This is the bottom of an oval wooden planter: it carries 15 kg of wet soil, taken as 200 N, and must let rain through. It sits in a level groove round the inside of a leaning pine wall, 9 mm high with 4 mm corner radii, its lower side 24 mm above the ground. The groove's root measures 339 x 171 mm and the opening at the lower lip 322 x 154 mm. Both follow the wall's 24 flat faces, six at 27.5 degrees to each other round each end and six at 2.5 degrees along each side; below the groove the wall closes in by 0.11 mm per mm. In a heated shop the wall can shrink by 1 %, and it must not split. We need 2,000 a year, for use outdoors in constant damp.

The wall will shrink round this piece, so it has to keep its own size and float. Exterior plywood does the first in both directions, and a router cuts it with one set-up for each face.

I use 15 mm sheet, more than the soil needs, and thin the edge to an 8.5 mm tongue for the 9 mm groove. Its edges are rounded to 4 mm like the groove's corners, so it finds its way in. The thicker middle hangs below the tongue, at least 1.6 mm clear of the wall, and the top stays flat.

The tongue ends 1.4 mm short of the root all round. At the ends that is used up at 0.8 % shrinkage, so the full 1 % needs a test. More play would cost seat: pushed to one side, the tongue overlaps the far lip by 5.7 mm, of which 4 mm is rounding.

Three 13 mm drains lie 90 mm apart on the long axis, 17.5 mm above the ground.

The part in FreeCAD (millimetres):

```python
"""Floor. The tongue's underside lies on z = 0."""

import FreeCAD as App
import Part
from FreeCAD import Vector
from math import cos, radians, sin, tan

HEIGHT, LEAN, WALL = 205, 6.5, 18
PER_ARC = 6
END_R, SIDE_R = 110, 800  # at the rim
END_TURN = 27.5  # from one end stave to the next
SIDE_TURN = 180 / PER_ARC - END_TURN
GROOVE_Z = 24
GROOVE_DEPTH = 8.5
GROOVE_R = 4
FLOOR_T, TONGUE_T = 15, 8.5
FLOOR_PLAY, SHOULDER_ROOM = 1.5, 2.5  # all round: the glued wall shrinks as it dries, and the plywood doesn't
DRAIN_D, DRAIN_PITCH, DRAINS = 13, 90, 3
SLOPE = tan(radians(LEAN))
SPREAD = PER_ARC * SIDE_TURN / 2
END_CENTRE = Vector((SIDE_R - END_R) * sin(radians(SPREAD)), 0, 0)
SIDE_CENTRE = Vector(0, (SIDE_R - END_R) * cos(radians(SPREAD)), 0)
END, SIDE = (END_R, END_TURN), (SIDE_R, SIDE_TURN)  # the two kinds of stave
ARCS = ((SIDE, SIDE_CENTRE, -90 - SPREAD), (END, END_CENTRE, -90 + SPREAD),
        (SIDE, -SIDE_CENTRE, 90 - SPREAD), (END, -END_CENTRE, 90 + SPREAD))


def polar(centre, radius, bearing):
    return centre + Vector(radius * cos(radians(bearing)), radius * sin(radians(bearing)), 0)


def radius_at(kind, z):
    return kind[0] - (HEIGHT - z) * SLOPE


TONGUE_INSET, SHOULDER_INSET = WALL - GROOVE_DEPTH + FLOOR_PLAY, WALL + SHOULDER_ROOM


def floor_outline(inset):
    """The outside of the wall at the groove, moved in by inset."""
    corners = [polar(centre, radius_at(kind, GROOVE_Z), first + i * kind[1]) for kind, centre, first in ARCS for i in range(PER_ARC)]
    face = Part.Face(Part.makePolygon(corners + corners[:1]))
    return face.makeOffset2D(-inset, join=2).Faces[0]


tongue = floor_outline(TONGUE_INSET).extrude(Vector(0, 0, TONGUE_T))
tongue = tongue.makeFillet(GROOVE_R, [e for e in tongue.Edges if e.BoundBox.ZLength < 0.01])
shoulder = floor_outline(SHOULDER_INSET).extrude(Vector(0, 0, -(FLOOR_T - TONGUE_T)))
floor = tongue.fuse(shoulder).removeSplitter()
for i in range(DRAINS):
    x = (i - (DRAINS - 1) / 2) * DRAIN_PITCH
    floor = floor.cut(Part.makeCylinder(DRAIN_D / 2, FLOOR_T + 2, Vector(x, 0, TONGUE_T - FLOOR_T - 1)))

result = floor
Part.show(result)
```
